A robot's 5 kg battery slides in from the rear and must rest above the rear bumper's edge. This part carries it and stops it at the front. Datum: the floor plate's top, under the battery's centre; y points to the rear.
- The battery is 136 wide, 184 long, and its underside lies 17 mm up, on a 3 mm rubber pad that is 85 mm wide and 166 long.
- A cushion at the rear presses the battery forward with about 120 N, low down.
- The floor plate has M4 threads at x = ±58, y = ±70.
- A hold-down over the battery has its legs at x = ±68.5, so stay between them.
- The rear hatch's foot begins at y = 93.
- Dry indoor use, 800 needed a year.

The pad's thickness puts the shelf's top at 14 mm. A top-hat section does that with one sheet: 1.5 mm mild steel, laser-cut, bent and zinc-plated, 166 mm long like the pad. Its feet reach x = ±65, which leaves 3.5 mm to the hold-down's legs, and have 4.5 mm holes over the M4 threads.

The front stop is a tab of the same sheet, 70 mm wide, bent up at the battery's front face. It rises 22.5 mm above the shelf and so covers 19.5 mm of the battery. If the whole 120 N bears on its top edge, the bend sees 120 x 23 = 2,760 N·mm on a section of 70 x 1.5²/6 = 26 mm³, about 105 MPa. S235 yields at 235. In use the push is lower down, level with the cushion.

The battery's 49 N of weight is no load for the top, which is held up by both legs along its full length.

The part in FreeCAD (millimetres):

```python
"""Battery shelf. It carries the battery above the rear bumper's edge, and stops it in front."""

import math
import FreeCAD as App
import Part
from FreeCAD import Vector

FLOOR_Z = 15
FLOOR_T = 15
DECK_Z = FLOOR_Z + FLOOR_T
BATTERY_Z = 47
BATTERY_SIZE = (136, 184, 90)
PAD_T = 3
SHELF_W, SHELF_L, SHELF_T, SHELF_STOP, SHELF_SCREWS = 88, 166, 1.5, (70, 24), [(x, y) for x in (-58, 58) for y in (-70, 70)]
SHELF_RISE = BATTERY_Z - PAD_T - SHELF_T - DECK_Z
CLEAR = {3: 3.4, 4: 4.5, 5: 5.5, 6: 6.6, 8: 9}
XZ = App.Placement(Vector(0, 0, 0), App.Rotation(Vector(1, 0, 0), 90))
YZ = App.Placement(Vector(0, 0, 0), App.Rotation(Vector(1, 1, 1), 120))


def outline(points):
    """A polygon of corners (x, y, radius); a radius of 0 leaves the corner sharp."""
    corners = [Vector(x, y, 0) for x, y, r in points]
    starts, ends, arcs = [], [], []
    for i, (x, y, r) in enumerate(points):
        corner = corners[i]
        if not r:
            starts.append(corner)
            ends.append(corner)
            arcs.append(None)
            continue
        a = (corners[i - 1] - corner).normalize()
        b = (corners[(i + 1) % len(corners)] - corner).normalize()
        angle = a.getAngle(b) / 2
        start = corner + a * (r / math.tan(angle))
        end = corner + b * (r / math.tan(angle))
        middle = corner + (a + b).normalize() * (r / math.sin(angle) - r)
        starts.append(start)
        ends.append(end)
        arcs.append(Part.Arc(start, middle, end).toShape())
    edges = []
    for i, arc in enumerate(arcs):
        edges.append(Part.LineSegment(ends[i - 1], starts[i]).toShape())
        if arc:
            edges.append(arc)
    return Part.Face(Part.Wire(edges))


def folded(path, t, width, plane):
    """Sheet bent along a path of corners, with an inside radius of one thickness; the metal lies left of the path."""
    ways = [(Vector(*b) - Vector(*a)).normalize() for a, b in zip(path, path[1:])]
    near, far = [], []
    for point, a, b in zip(path, ways[:1] + ways, ways + ways[-1:]):
        shift = Vector(-a.y - b.y, a.x + b.x, 0) * (t / (1 + a.dot(b)))
        turn = a.cross(b).z
        radii = (0, 0) if abs(turn) < 1e-9 else (2 * t, t) if turn > 0 else (t, 2 * t)
        near.append((*point, radii[0]))
        far.append((point[0] + shift.x, point[1] + shift.y, radii[1]))
    sheet = outline(near + far[::-1]).extrude(Vector(0, 0, width))
    sheet.translate(Vector(0, 0, -width / 2))
    return sheet.transformed(plane.toMatrix())


half, toe, front = SHELF_W / 2, SHELF_SCREWS[-1][0] + 7, -BATTERY_SIZE[1] / 2 - SHELF_T
shelf = folded([(-toe, 0), (-half, 0), (-half, SHELF_RISE), (half, SHELF_RISE), (half, 0), (toe, 0)], SHELF_T, SHELF_L, XZ)
stop = folded([(front, SHELF_RISE + SHELF_STOP[1]), (front, SHELF_RISE), (0, SHELF_RISE)], SHELF_T, SHELF_STOP[0], YZ)
p = shelf.fuse(stop).removeSplitter()
for x, y in SHELF_SCREWS:
    p = p.cut(Part.makeCylinder(CLEAR[4] / 2, SHELF_T + 2, Vector(x, y, -1)))

result = p
Part.show(result)
```
